This plate joins the three arms of a drum gripper to the two upright lugs that hang on the crane, and 600 are needed a year. Measure from the centre of its top face. The steel lugs are 6 mm thick, 92 mm long at the base and stand with their inner faces 20 mm either side of centre; each has a locating tab 30 mm wide and 5 mm deep in its middle. The arms sit 120° apart, one of them midway between the lugs. Each ends in a closed loop of 8 mm round bar with an inside radius of 9 mm, whose pivot lies 63.6 mm out and 7.6 mm down. Each loop pulls with 1.54 kN, outward at 42° from the vertical, and must swing from plumb to 14° below level. Stress may reach 177 MPa. The gripper works in damp workshops.

The loops have to hang like chain links, so each needs a hole with a strong bridge outside it. I use 6 mm S355, laser cut and welded to the lugs, then powder coated. The 16 mm eyes lie on a radius of 48 mm and are drilled, because the loops ride on them. A 3 mm countersink gives each loop two edges to lie on, 4.2 mm apart, instead of one.

The disc is 142 mm across, with a flat 68 mm from the centre outside each eye, which leaves a 12 mm bridge, or 9 mm at the top of the countersink. Without the flat, the rim's top corner would be 10.6 mm from the pivot and would foul the loop's 9 mm inside radius when the arm hangs plumb. The slots are 0.7 mm larger than the tabs each way. The two outer countersinks end 4.6 mm from the lugs, enough for a fillet weld of 3 mm throat. I estimate 150 MPa at most, to be tested.

CAD program (OpenSCAD, mm):

```openscad
// Centre plate. Round plate with a countersunk eye and a flat for each loop and a slot for each cheek; its top face is z = 0.

$fn = 192;

PLATE_D = 142;
PLATE_T = 6;  // 150 MPa at most beside the cheeks and in the bridges, at the rated load
ARMS = 3;
EYE_D = 16;  // the holes that the loops hang in
EYE_SEAT = 3;  // a deep countersink: the loop's tip bend lies on both its edges, 4.2 apart
FLAT_R = 68;  // a flat on the rim outside each eye, so that the tip bend swings round the bridge
BRIDGE = 12;  // metal between an eye and its flat
EYE_R = FLAT_R - BRIDGE - EYE_D / 2;
CHEEK_T = 6;
CHEEK_GAP = 40;  // takes a latched hook of 1 t
TAB_W = 30;
TAB_PLAY = 0.7;  // takes 0.3 on the cheek's thickness and 0.3 on the cut slot

eps = 0.01;

module outline() {
    intersection() {
        circle(d = PLATE_D);
        rotate(180 / ARMS)
            circle(r = FLAT_R / cos(180 / ARMS), $fn = ARMS);
    }
}

module eye() {
    rotate_extrude()
        polygon([
            [0, -PLATE_T - eps],
            [EYE_D / 2, -PLATE_T - eps],
            [EYE_D / 2, -EYE_SEAT],
            [EYE_D / 2 + EYE_SEAT + eps, eps],
            [0, eps]
        ]);
}

module slots() {
    for (side = [-1, 1])
        translate([0, side * (CHEEK_GAP + CHEEK_T) / 2])
            square([TAB_W + TAB_PLAY, CHEEK_T + TAB_PLAY], center = true);
}

difference() {
    translate([0, 0, -PLATE_T])
        linear_extrude(PLATE_T)
            difference() {
                outline();
                slots();
            }
    for (i = [0 : ARMS - 1])
        rotate(i * 360 / ARMS)
            translate([EYE_R, 0, 0])
                eye();
}
```
